The encoder on the back of a robot's servo motor, 72 mm across and 33 mm high with its circuit board, needs a cover that keeps out dust, splashing water and grease (IP54) and survives knocks and weld spatter. The motor's rear face is eight-sided, 130 mm across its sides and 128 mm across its cut corners, with four M4 threads 9 mm deep on a 119 mm circle, each opposite the middle of a side, and the next motor is only 5.5 mm away. Each robot has three such motors, which makes 9,000 covers a year, and the cover comes off whenever an encoder is changed.

At 9,000 a year a mould pays, and it gives rounded shape, seal groove and screw holes in one shot. PBT with 30% glass is stiff, resists grease and takes up little water, so the sealing face stays flat.

The brim follows the motor's eight sides at 128 mm and stays clear of the next motor. It is 5 mm thick under the screws. On it stands an eight-sided foot, 108 mm across, and above 26 mm a round crown of 94 mm, which clears the encoder by about 8 mm all round. The cap is 60 mm high.

The O-ring's groove, 3 mm wide and 1.85 mm deep, runs under the foot's wall, which stiffens the brim between the screws. A 2.4 mm cord is squeezed there by 0.55 mm.

Walls are 3 mm throughout and lean 3°, so the cap leaves the mould. Inside corners between the walls are rounded by at least half the wall, against cracks from a knock.

CAD program (CadQuery, mm):

```python
"""Wrist encoder cap."""

import math
import cadquery as cq

CLEARANCE = {4: 4.5, 5: 5.5, 6: 6.6, 8: 9, 10: 11, 12: 13.5, 16: 17.5, 20: 24}
MOULD_DRAFT = 3
MOULD_LEAN = math.tan(math.radians(MOULD_DRAFT))

CAP_WALL, CAP_BRIM = 3, 5
CAP_FILLET, CAP_ROUND = CAP_WALL / 2, 4  # inside and outside each corner between its walls
GLAND_WIDTH, GLAND_DEPTH = 3, 1.85  # O-rings under lids and caps

# The motor's cap
flats, height, cap_corner = 108, 60, 36
crown, step = 94, 26  # diameter of the crown, and where it begins
cap_bolt = 4


def octagon(flats, radius):
    r = flats / 2 / math.cos(math.pi / 8)
    points = [(r * math.cos(math.radians(22.5 + 45 * k)), r * math.sin(math.radians(22.5 + 45 * k))) for k in range(8)]
    outline = cq.Sketch().polygon([*points, points[0]]).vertices().fillet(radius)
    return cq.Workplane("XY").placeSketch(outline)


def hood(wall, corner):
    """The octagonal base and the round crown, inset by a wall."""
    r = crown / 2 - wall
    base = (
        octagon(flats - 2 * wall, cap_corner - wall)
        .extrude(step - wall, taper=MOULD_DRAFT)
        .faces(">Z").edges().fillet(corner)
    )
    top = (
        cq.Workplane("XZ")
        .polyline([(0, 0), (r + step * MOULD_LEAN, 0), (r - (height - step) * MOULD_LEAN, height - wall), (0, height - wall)])
        .close()
        .revolve(360, (0, 0), (0, 1))
        .faces(">Z").edges().fillet(17 - wall)
    )
    return base.union(top)


cap = (
    octagon(flats + 20, cap_corner + 10)
    .extrude(CAP_BRIM, taper=MOULD_DRAFT)
    .union(hood(0, CAP_ROUND))
    .cut(hood(CAP_WALL, CAP_FILLET))
)

for z, radius in ((CAP_BRIM, CAP_FILLET), (step, CAP_FILLET), (step - CAP_WALL, CAP_ROUND)):
    ledge = cap.faces("|Z").filter(lambda f: abs(f.Center().z - z) < 0.1).val()
    cap = cap.newObject(ledge.innerWires()).edges().fillet(radius)

screw_holes = (
    cq.Workplane("XY")
    .polarArray((flats + 11) / 2, 0, 360, 4)
    .circle(CLEARANCE[cap_bolt] / 2)
    .extrude(CAP_BRIM)
)
cap = cap.cut(screw_holes)

# It lies under the cap's wall, which keeps the brim flat between the screws
gland = (
    octagon(flats + GLAND_WIDTH, cap_corner + GLAND_WIDTH / 2).extrude(GLAND_DEPTH)
    .cut(octagon(flats - GLAND_WIDTH, cap_corner - GLAND_WIDTH / 2).extrude(GLAND_DEPTH))
)
cap = cap.cut(gland)
cap = cap.edges().filter(lambda e: abs(e.Center().z - GLAND_DEPTH) < 0.05).fillet(CAP_FILLET / 2)

result = cap
```
